- Backs one of two signal lights at the front corners of a driverless carrier, left and right. The light must stay on the chassis when the cover slides off forward.
- Datum: the vertical edge where two facets of the cover's outer skin meet, swept 13° and 35° from crosswise; heights from the chassis floor.
- Light opening: 13 mm high, its middle at 24, running 42 mm along the 13° facet and 60 mm along the other.
- The lens reaches 3.5 mm behind the outer skin.
- LED strip: 10 × 3 mm, flexible, bonded on, facing outward. Its 3 mm lead leaves rearward, 45 mm along the 35° facet.
- The floor's edge is 3 mm inside the skin.
- No load beyond knocks in service. 400 a year, half for each side.

The strip should lie close behind the lens all along. I set the holder's face 8 mm inside the skin: with the 3 mm strip on it, 1.5 mm of air remains to the lens, so the cover slides off without rubbing.

It is a strip of 1.5 mm DC01, 32 mm high, laser cut, with one bend of 22° over a radius punch to follow the two facets. The large radius lets the LED strip go round without a kink. The lower edge stands on the floor, 5 mm in from its edge, and is welded there.

Left and right are mirror images, but a plain bent strip turned upside down becomes its own mirror image. Only the lead's hole would then be at the wrong height. So I cut two 7 mm holes, 8 mm above and below mid-height; whichever way up, one lies at 24 mm. One part serves both sides.

The part in build123d (millimetres):

```python
"""Light holder. It has a hole for the lead either way up, and so serves both sides.

Drawn for the left side, with x and y from the carrier's middle and the nose toward -x: the datum edge stands at x = -407.7, y = -220.
z = 0 is the holder's mid-height, 16 above the floor.
"""

from math import cos, radians, sin, tan
from build123d import *

Z = Vector(0, 0, 1)
SIDES = (-1, 1)  # left, right
NOSE, HALF_WIDTH, NOSE_HALF, CHEEK_END = 440, 310, 80, 220
FACET_ANGLES = (0, 13, 35, 90)
FACET_RADII = (30, 40, 45)
FLAT, CHEEK, CORNER, FLANK = range(4)
CHEEK_X = NOSE - (CHEEK_END - NOSE_HALF) * tan(radians(FACET_ANGLES[CHEEK]))
FLANK_X = CHEEK_X - (HALF_WIDTH - CHEEK_END) * tan(radians(FACET_ANGLES[CORNER]))
FACET_STARTS = ((-NOSE, 0), (-NOSE, NOSE_HALF), (-CHEEK_X, CHEEK_END), (-FLANK_X, HALF_WIDTH))
CHEEK_LENGTH = (CHEEK_END - NOSE_HALF) / cos(radians(FACET_ANGLES[CHEEK]))
SKIN = 1.5
FLOOR_TOP = 50
SEAM = 9
LIGHT_FROM = 102
LIGHT_TO = 60
LIGHT_Z = 74
HOLDER_INSET, HOLDER_H, HOLDER_LEAD, HOLDER_HOLE = 8, 32, 45, 7  # the LED strips stay on the chassis


def facet(k, side, along, z, out=0):
    """The plane of a facet of the front end, seen from outside: z points out and y up."""
    a = radians(FACET_ANGLES[k])
    way, normal = Vector(sin(a), side * cos(a), 0), Vector(-cos(a), side * sin(a), 0)
    start = Vector(FACET_STARTS[k][0], side * FACET_STARTS[k][1], z)
    return Plane(start + way * along + normal * out, x_dir=Z.cross(normal), z_dir=normal)


def plan(inset, end):
    """The front end's outline, set in by inset, from the right flank at x = -end to the left one: (x, y, radius)."""
    half = []
    for k, radius in enumerate(FACET_RADII):
        a, b = radians(FACET_ANGLES[k]), radians(FACET_ANGLES[k + 1])
        shift = inset / cos((b - a) / 2)
        half.append((FACET_STARTS[k + 1][0] + shift * cos((a + b) / 2), FACET_STARTS[k + 1][1] - shift * sin((a + b) / 2), radius - inset))
    half.append((-end, HALF_WIDTH - inset, 0))
    return half[::-1] + [(x, -y, r) for x, y, r in half]


def rounded(corners):
    """A face through corners (x, y) or (x, y, radius)."""
    with BuildSketch() as face:
        Polygon(*[corner[:2] for corner in corners], align=None)
        for x, y, *radius in corners:
            if any(radius):
                fillet(face.vertices().sort_by_distance((x, y, 0))[0], radius[0])
    return face.sketch


def strip(line, thickness):
    """The edge-on face of a bent strip that lies to the left of a line of (x, y, bend radius)."""
    ways = [(Vector(*b[:2]) - Vector(*a[:2])).normalized() for a, b in zip(line, line[1:])]
    back = []
    for (x, y, radius), a, b in zip(line, [ways[0], *ways], [*ways, ways[-1]]):
        spot = Vector(x, y) + Z.cross(a + b) * (thickness / (1 + a.dot(b)))
        back.append((spot.X, spot.Y, radius and radius + (-thickness if a.cross(b).Z > 0 else thickness)))
    return rounded([*line, *back[::-1]])


HOLDER_LINE = plan(HOLDER_INSET, SEAM)
REACH = 12  # how far a cut runs to each side of a facet

with BuildPart() as holder:
    extrude(strip(HOLDER_LINE, SKIN), HOLDER_H / 2, both=True)
    with BuildPart(mode=Mode.INTERSECT):
        for k, start, end in ((CHEEK, LIGHT_FROM, CHEEK_LENGTH + REACH), (CORNER, -REACH, LIGHT_TO)):
            with Locations(facet(k, -1, (start + end) / 2, 0).location):
                Box(end - start, HOLDER_H, 3 * REACH)
    with Locations(*[facet(CORNER, -1, HOLDER_LEAD, side * (LIGHT_Z - FLOOR_TOP - HOLDER_H / 2)).location for side in SIDES]):
        Hole(HOLDER_HOLE / 2, REACH)

result = holder.part
```
